- A tread on the way up to a rock breaker's operator's deck, 1,000 above the floor. Two treads hang on one post under the deck's edge.
- The post is a vertical 50 × 50 square tube with 4 mm walls and rounded corners. It passes right through the tread.
- The post's centre is 25 inside the deck's edge, and the foot lands outside the post.
- Load: a 1,000 N person standing anywhere on it.
- Boots will be wet and muddy, and stones fall on it.
- 80 a year.

The tread has to give a boot enough width, shed mud and hang from a single post. It is a flat plate, 300 wide and 200 deep, laser cut from 10 mm mild steel with 20 mm corners.

The post's hole is set toward the back, with 9 of plate behind it. That leaves 140 in front of the post for the foot, and the plate can be welded all round the tube. The hole is 52 square with 8 mm corners, to suit a cold-formed tube: by EN 10219-2 it may measure 50.5, and each face may bulge 0.5 more, which makes 51.5. A hole with only 0.2 of room on each side may come out at 50.1, and wouldn't go over such a tube. This one comes out at 51.7 or more, and the weld bridges the 1 mm that it leaves on each side.

With 1,000 N on the front edge, and only the post's 50 mm width counted as working, the bending is 140 N m / 833 mm³, or 168 MPa. S235 carries that. A foot on a front corner also twists the plate, so that case has to be load-tested.

Twenty-one holes of 20, in three rows of seven at 40 pitch, let mud through and give the sole an edge to grip. The first row starts 25 ahead of the post, clear of the weld.

CAD program (CadQuery, mm):

```python
"""Step. A tread, welded round the hanger and pierced for grip; the two make three even risers."""

import cadquery as cq

WELD_GAP = 1  # all round the post, which may measure 51.5 over its bulged faces, in its cut hole, which the laser may cut 0.3 small
BEAM_W = 50
BEAM_WALL = 4
STEP_PLATE = (300, 200)
STEP_T = 10
GRIP_HOLE, GRIP_PITCH, GRIP_HOLES = 20, 40, (7, 3)

wide, deep = STEP_PLATE
post_hole = (
    cq.Workplane("XY")
    .rect(BEAM_W + 2 * WELD_GAP, BEAM_W + 2 * WELD_GAP)
    .extrude(STEP_T)
    .edges("|Z")
    .fillet(2 * BEAM_WALL)
)
grip_holes = (
    cq.Workplane("XY", origin=(0, deep / 2, 0))
    .rarray(GRIP_PITCH, GRIP_PITCH, *GRIP_HOLES)
    .circle(GRIP_HOLE / 2)
    .extrude(STEP_T)
)
tread = (
    cq.Workplane("XY", origin=(0, deep / 2 - BEAM_W / 2 - STEP_T, 0))
    .rect(wide, deep)
    .extrude(STEP_T)
    .edges("|Z")
    .fillet(20)
    .cut(post_hole)
    .cut(grip_holes)
)

result = tread
```
